Between a servo motor's shaft and its magnets sits this part. It closes the magnetic circuit behind eight poles and passes their torque to the shaft.

- Shaft: two lands, 15.028 to 15.039 mm in diameter, one under each end of the part and each 12 mm long. Between them the shaft is 14.6 mm.
- Magnets: 32 arcs with an inner radius of 13.5 mm, bonded on over a length of 101.5 mm.
- A balance ring touches each end.
- Torque 13 N m at peak, in both directions, with no slip; the magnets are set to an angle on it.
- Gap field about 0.8 T; speed 3,900 rpm.
- 2,000 a year.

The part has to be magnetic, round and true, and nothing more, so I turn it from free-cutting steel 11SMnPb30. The 6 mm wall carries half a pole's flux at under 1 T, so better iron would gain nothing, and the field turns with it, so it need not be laminated.

The bore is reamed to 15 H7, which makes it 0.010 to 0.039 mm tight on the lands. At the loose end, with 0.004 mm lost to smoothed surfaces, the pressure is 29 MPa and the fit holds 28 N m at a friction of 0.12. No key is needed. At the tight end the bore yields slightly, so the first ones should be pressed as a trial.

The outside is 26.94 mm, which leaves 0.03 mm for adhesive under the magnets. It is cut in the same chucking as the bore, to keep the rotor's gap even. Chamfers of 0.5 mm start it on the lands.

The part in build123d (millimetres):

```python
"""Rotor sleeve."""

from build123d import *

LEAD_IN, EDGE_BREAK = 0.5, 0.3
GLUE_FIT = 0.06
STACK_L = 101.5
SLEEVE_D = 27
ROTOR_SEAT_D = 15


def half_section(*points):
    """A sketch to revolve about z, from (diameter, z) points."""
    with BuildSketch(Plane.XZ) as section:
        with BuildLine():
            Polyline(*[(d / 2, z) for d, z in points], close=True)
        make_face()
    return section.sketch


def ring_section(bore, outside, length, edge=EDGE_BREAK):
    """The half section of a ring with four chamfers."""
    return half_section((bore + 2 * edge, 0), (outside - 2 * edge, 0), (outside, edge), (outside, length - edge),
                        (outside - 2 * edge, length), (bore + 2 * edge, length), (bore, length - edge), (bore, edge))


bore = ROTOR_SEAT_D
outside = SLEEVE_D - GLUE_FIT
length = STACK_L
edge = LEAD_IN

with BuildPart() as ring:
    revolve(ring_section(bore, outside, length, edge), Axis.Z)

result = ring.part
```
